Two shafts in our wheel module each need a retainer that keeps a keyed hub from sliding off the end. One design must serve both, so 600 a year.

- **First hub:** bore 16 mm, with a keyway that reaches 10.3 mm from the axis.
- **Second hub:** bore 14 mm, outside a hexagon 24 mm across flats. A brake disc has to slide off over the retainer when its lining is changed.

Each shaft ends 0.5 mm below its hub's face and has an M5 thread. The button-head screw sits on a 9 mm lock washer. There is no thrust from the gears, only the screw's clamping and vibration. Above the first hub 9.5 mm is free for everything, screw head included.

The two hubs set the limits on the outside. It must cover a keyway that reaches 20.6 mm across, so that the key can't creep out, and stay under the 24 mm hexagon so that the disc slides past. At 22 mm one washer does both jobs.

The hole is 5.5 mm for the M5 screw. The thickness is 2.5 mm: with the 0.6 mm lock washer and a 2.75 mm screw head, the stack is 5.85 mm, inside the 9.5 mm allowed. The upper edge has a 0.5 mm chamfer, which helps the disc over it.

Free-cutting steel turns and parts quickly from bar, with no tool to pay for. The washers are tumbled and blackened.

The part in build123d (millimetres):

```python
"""End washer."""

from build123d import *

LEAD = 0.5  # lead-in chamfer
CLEAR = {4: 4.5, 5: 5.5, 6: 6.6, 8: 9, 10: 11}
WASHER_D, WASHER_T = 22, 2.5


def section(*corners):
    """Half section of a round piece. A corner is (diameter, z), with a chamfer as third size, or a fillet if that is negative."""
    with BuildSketch() as half:
        with BuildLine():
            Polyline(*[(c[0] / 2, c[1]) for c in corners], close=True)
        make_face()
        for d, z, edge in (c for c in corners if len(c) == 3):
            corner = half.vertices().sort_by_distance((d / 2, z, 0))[0]
            chamfer(corner, edge) if edge > 0 else fillet(corner, -edge)
    return half.sketch.moved(Plane.XZ.location)


with BuildPart() as washer:
    revolve(section((CLEAR[5], 0), (WASHER_D, 0), (WASHER_D, WASHER_T, LEAD), (CLEAR[5], WASHER_T)), Axis.Z)

result = washer.part
```
